- The fixed catch for a drone's folding leg: two hooks on the leg pull on it.
- Datum: the underside of the plate above, midway between the hooks.
- Each hook is 2 mm thick. Their inner faces lie 10.5 mm to each side of the middle.
- They close round a 5 mm pin whose axis is 7.5 mm below the plate.
- Two M2.5 screws come down through the plate, 5 mm to each side of the middle, and reach 4.5 mm below it.
- In a hard landing the hooks pull with 62 N together.
- 6,000 a year.

The hooks need a round pin at each side, and the plate needs a flat foot between them. One piece of 6061-T6 aluminium does both: a block sawn from flat bar, with a 5 mm pin milled on each end and tapped holes in its top.

The block is 19.5 mm long, so it keeps 0.75 mm from each hook. The pins end 13.5 mm from the middle, 1 mm beyond the hooks' outer faces, and are chamfered.

Each hook pulls with 31 N, 1.75 mm from the block. The pin's root sees 31 x 1.75 / 12.3 = 4.4 MPa, so aluminium is ample and steel would only add mass.

The block is 6 mm wide, which leaves 1.75 mm beside each M2.5 thread. The threads are 5.5 mm deep for screws that reach 4.5 mm.

CAD program (FreeCAD, mm):

```python
"""Latch bar. The origin is on the pins' axis, midway between the hooks; Y points up, Z runs along the pins, and the plate's underside is at Y = 7.5."""

import FreeCAD as App
import Part
from FreeCAD import Vector

M25 = 2.5
LEAD_IN = 0.3
CATCH_DROP, CATCH_D, CATCH_L = 7.5, 5, 27
CATCH_BLOCK, CATCH_PITCH, CATCH_THREAD = (6, 10.5, 19.5), 10, 5.5

bar = Part.makeCylinder(CATCH_D / 2, CATCH_L, Vector(0, 0, -CATCH_L / 2))
bar = bar.makeChamfer(LEAD_IN, [e for e in bar.Edges if isinstance(e.Curve, Part.Circle)])

width, height, length = CATCH_BLOCK
block = Part.makeBox(width, height, length, Vector(-width / 2, CATCH_DROP - height, -length / 2))
bar = bar.fuse(block).removeSplitter()

holes = [
    Part.makeCylinder(M25 / 2, CATCH_THREAD, Vector(0, CATCH_DROP, z), Vector(0, -1, 0))
    for z in (-CATCH_PITCH / 2, CATCH_PITCH / 2)
]
bar = bar.cut(holes)

result = bar
Part.show(result)
```
